Thirty times a year we need the end segment of a prosthetic thumb, which presses objects against the fingers with up to 14 N. It reaches 22 mm beyond its joint axis. The segment before it is 16 mm wide, with its back 6 mm behind the axis and its palm side 11.5 mm before it, and ends in two round cheeks of 3 mm radius, 7.8 mm apart. A 2 × 14 mm grooved pin joins them and must be gripped by the tip. The joint bends 95° and stops at both ends. A 0.8 mm tendon arrives 6.2 mm before the axis and ends here in a knot 3.2 mm across, with 52 N on it, 157 N at stall. An elastic ring of 1.5 mm cord across the back opens the joint. A thin latex glove is pulled over.

The joint's wide bend costs most of the pad: half of 95°, plus 0.5° of play, makes a 48° bevel, which runs 12.8 mm up the palm side. The thumb therefore presses with its rounded end, which thins over the last 8 mm and lets the glove slide on. A 4.5 mm chamfer forms the nail.

The knot sits in a well of 3.8 mm, about 4.4 mm deep on its axis, that opens in the rounded end with its floor 6.5 mm short of the tip, so it can be tied and replaced from outside. It bears on the shoulder round a 1.6 × 1.4 mm slot: 52 N on 5.8 mm² is 9 MPa, and 27 MPa at stall, which solid PLA stands for a short time.

At the root a 7.3 mm tongue of 3 mm radius has a drilled 2 mm hole that the pin's ridges bite into. A hook in the back takes the elastic ring. The piece is 14 mm wide and prints on its flat back.

The part in FreeCAD (millimetres):

```python
"""Thumb tip."""

import math
import FreeCAD as App
import Part
from FreeCAD import Vector

BACK = 6  # joint axis to the back
EDGE = 1.2  # chamfer along the back
BEVEL_PLAY = 0.5  # degrees on each bevel: the two of a joint meet at the end of its range
JOINT_R, JOINT_PLAY = 3, 0.25  # each segment's round tongue lies between two round cheeks of the piece before it
JOINT_FLAT = 60  # degrees of both that face the printer's bed are cut to a slope, which needs no support
HINGE_PIN_D = 2
HOOK_W, CORD_PLAY, HOOK_LEAN = 4, 0.4, 0.25  # the elastic ring's hook and groove, and the slope that keeps it in
TENDON_D, SLOT_W, SLOT_H, MOUTH_R = 0.8, 1.6, 1.4, 3  # the line, its slot and the round mouths that it slides over
KNOT_WELL_D = 3.8
KNOT_WELL_L = 6.5
TIP = [(8, 1, 1), (4.5, 0.95, 0.9), (2, 0.8, 0.7), (0, 0.55, 0.45)]  # from the end, share of width, share of thickness
width, length, nail = 14, 22, 4.5
full, arm, front, cord, hook = 95, 6.2, 11.5, 1.5, 3.2  # the hinge
OVER = 1  # the segment is drawn so far beyond its back, then cut flat


def segment_wire(wide=1.0, thick=1.0, z=0.0):
    """Flat on the back, round on the palm side."""
    half, depth = width / 2 * wide, (BACK + front) * thick
    mid = BACK - depth + width / 2 * thick
    top = half - EDGE - OVER
    points = [
        Vector(half, mid, z),
        Vector(half, BACK - EDGE, z),
        Vector(top, BACK + OVER, z),
        Vector(-top, BACK + OVER, z),
        Vector(-half, BACK - EDGE, z),
        Vector(-half, mid, z),
    ]
    edges = [Part.LineSegment(a, b).toShape() for a, b in zip(points, points[1:])]
    ellipse = Part.Ellipse(Vector(0, mid, z), half, width / 2 * thick)
    edges.append(ellipse.toShape(math.pi, 2 * math.pi))
    return Part.Wire(edges)


def extrude_both(wire, amount):
    """Extrudes a profile on the YZ plane to both sides."""
    face = Part.Face(wire).translated(Vector(-amount, 0, 0))
    return face.extrude(Vector(2 * amount, 0, 0))


def bevel(run):
    """What is cut from the palm side of a segment's end, so that the joint can close. The two bevels are its stop."""
    points = [Vector(0, 0, 0), Vector(0, -16, 0), Vector(0, -16, 16 * run), Vector(0, 0, 0)]
    return extrude_both(Part.makePolygon(points), 10)


def line_slot(run):
    """A flat slot for the line. Its front wall swings round to meet the bevel square."""
    y0 = TENDON_D / 2 - arm - SLOT_H
    end = length - KNOT_WELL_L + 1
    turn = math.pi / 2 - math.atan(1 / run)
    center = Vector(0, y0 - MOUTH_R, (MOUTH_R - y0) * run)

    def on_mouth(angle):
        return center + Vector(0, math.cos(angle), -math.sin(angle)) * MOUTH_R

    mouth = on_mouth(turn)
    outside = mouth + Vector(0, -math.sin(turn), -math.cos(turn)) * 0.3
    walls = Part.makePolygon([
        on_mouth(0),
        Vector(0, y0, end),
        Vector(0, y0 + SLOT_H, end),
        Vector(0, y0 + SLOT_H, -1),
        outside,
        mouth,
    ])
    arc = Part.Arc(mouth, on_mouth(turn / 2), on_mouth(0)).toShape()
    return extrude_both(Part.Wire(walls.Edges + [arc]), SLOT_W / 2)


def ring_groove(gap):
    """A horseshoe in the back, beyond the joint. What stands inside it is the ring's hook, and leans away from the joint."""
    turn, deep = hook - HOOK_LEAN * cord / 2, BACK - JOINT_R
    y, low, r = JOINT_R, -JOINT_R, HOOK_W / 2
    edges = [
        Part.LineSegment(Vector(gap, y, low), Vector(gap, y, turn)).toShape(),
        Part.Arc(Vector(gap, y, turn), Vector(0, y, turn + gap), Vector(-gap, y, turn)).toShape(),
        Part.LineSegment(Vector(-gap, y, turn), Vector(-gap, y, low)).toShape(),
        Part.LineSegment(Vector(-gap, y, low), Vector(-r, y, low)).toShape(),
        Part.LineSegment(Vector(-r, y, low), Vector(-r, y, turn)).toShape(),
        Part.Arc(Vector(-r, y, turn), Vector(0, y, turn + r), Vector(r, y, turn)).toShape(),
        Part.LineSegment(Vector(r, y, turn), Vector(r, y, low)).toShape(),
        Part.LineSegment(Vector(r, y, low), Vector(gap, y, low)).toShape(),
    ]
    return Part.Face(Part.Wire(edges)).extrude(Vector(0, 1, HOOK_LEAN) * (deep + 1))


def lug_wire():
    """Round the joint's axis: the tongue, which stands before its piece. Its corner inside the segment is left off."""
    flat = math.radians(JOINT_FLAT)
    start = Vector(0, 0, JOINT_R)
    end = Vector(0, JOINT_R * math.cos(flat), -JOINT_R * math.sin(flat))
    root = Vector(0, JOINT_R, 0)
    return Part.Wire([
        Part.Arc(start, Vector(0, -JOINT_R, 0), end).toShape(),
        Part.LineSegment(end, root).toShape(),
        Part.LineSegment(root, start).toShape(),
    ])


run = math.tan(math.radians(full / 2 + BEVEL_PLAY))
fork_gap = HOOK_W / 2 + cord + CORD_PLAY  # half the gap between the joint's cheeks
tongue = fork_gap - JOINT_PLAY

piece = Part.Face(segment_wire()).extrude(Vector(0, 0, length - TIP[0][0]))
sections = [segment_wire(wide, thick, length - short) for short, wide, thick in TIP]
piece = piece.fuse(Part.makeLoft(sections, True, False, False, 8))
piece = piece.cut(Part.makeBox(width + 2, 2 * OVER, length + 2, Vector(-width / 2 - 1, BACK, -1)))

nail_cut = Part.makePolygon([
    Vector(0, BACK, length - nail),
    Vector(0, BACK + nail, length),
    Vector(0, BACK, length + nail),
    Vector(0, BACK - nail, length),
    Vector(0, BACK, length - nail),
])
piece = piece.cut(extrude_both(nail_cut, width / 2))

tip_knot_y = (TENDON_D - SLOT_H) / 2 - arm
piece = piece.cut(Part.makeCylinder(KNOT_WELL_D / 2, KNOT_WELL_L, Vector(0, tip_knot_y, length - KNOT_WELL_L)))
piece = piece.cut(bevel(run))
piece = piece.cut(line_slot(run))
piece = piece.cut(ring_groove(fork_gap))

for x in (-tongue, tongue + width / 2):  # the beds of the cheeks that it lies between
    piece = piece.cut(Part.makeCylinder(JOINT_R + JOINT_PLAY, width / 2, Vector(x, 0, 0), Vector(-1, 0, 0)))

piece = piece.fuse(extrude_both(lug_wire(), tongue)).removeSplitter()
piece = piece.cut(Part.makeCylinder(HINGE_PIN_D / 2, width, Vector(width / 2, 0, 0), Vector(-1, 0, 0)))

result = piece.removeSplitter()
Part.show(result)
```
